Inside a pruner's telescopic pole, this rod carries the pull of the handles forward to a sliding coupler, and pushes it back to open the blade.

- Its end faces lie 722.9 mm apart, between the coupler and a lock nut at the crosshead.
- Coupler end: an M6 stud, 30 mm long, half of it in the coupler.
- Crosshead end: an M6 eye bolt, reaching 14 mm past the nut's face. Turning it sets the drive's length.
- Room round the centre line: 5.25 mm up to the tube's wall, and 5.3 mm down to a sliding bar.
- A guide bush on the inner tube will be bored to suit.
- Pull 3.2 kN, push 400 N; 20,000 cuts.
- Every gram counts, as the tool is held overhead. Damp air; 12,000 a year.

The push decides this part, not the pull. A solid 6 mm steel rod would carry the pull, but over 723 mm it buckles near 250 N and weighs 160 g.

The room allows about 10.5 mm, so I take a 10 mm aluminium tube with a 2.5 mm wall, in 6061-T6. Taken as pinned at its ends, it buckles at π² × 69,000 × 460/723² = 600 N and weighs 115 g.

The 5 mm bore is also the tapping size for M6, so each end is simply tapped 17 mm deep. That takes the 15 mm of stud and the 14 mm of eye bolt. At the threads the section is 50 mm², and 3.2 kN gives 64 MPa.

It is sawn to length and tapped at both ends, with no joints or welded ends.

The model, in FreeCAD:

```python
"""Pull rod."""

import FreeCAD as App
import Part
from FreeCAD import Vector
from math import asin, cos, degrees, radians, sin

LOCK_X = 878
PIVOT_Y = 55.5
CRANK = 49
CRANK_ANGLE = 22
CONROD_L = 86
ROD_D = 10
ROD_WALL = 2.5
ROD_Y = 3.9
ROD_THREAD = 6
ROD_TAP = 17
NUT_X, NUT_T = 13, 3
COUPLER_REAR = -35


def aim(r, angle, centre=(0, 0)):
    return centre[0] + r * cos(radians(angle)), centre[1] + r * sin(radians(angle))


CRANK_AT = aim(CRANK, 270 + CRANK_ANGLE, (0, PIVOT_Y))
CONROD_TILT = degrees(asin((ROD_Y - CRANK_AT[1]) / CONROD_L))
CROSSHEAD_X = aim(CONROD_L, CONROD_TILT, CRANK_AT)[0]
ROD_START = CROSSHEAD_X + NUT_X + NUT_T
ROD_L = LOCK_X + COUPLER_REAR - ROD_START


X_AXIS = Vector(1, 0, 0)

rod = Part.makeCylinder(ROD_D / 2, ROD_L, Vector(0, 0, 0), X_AXIS)
rod = rod.cut(Part.makeCylinder(ROD_D / 2 - ROD_WALL, ROD_L, Vector(0, 0, 0), X_AXIS))
for x in (0, ROD_L - ROD_TAP):
    rod = rod.cut(Part.makeCylinder(ROD_THREAD / 2, ROD_TAP, Vector(x, 0, 0), X_AXIS))

result = rod
Part.show(result)
```
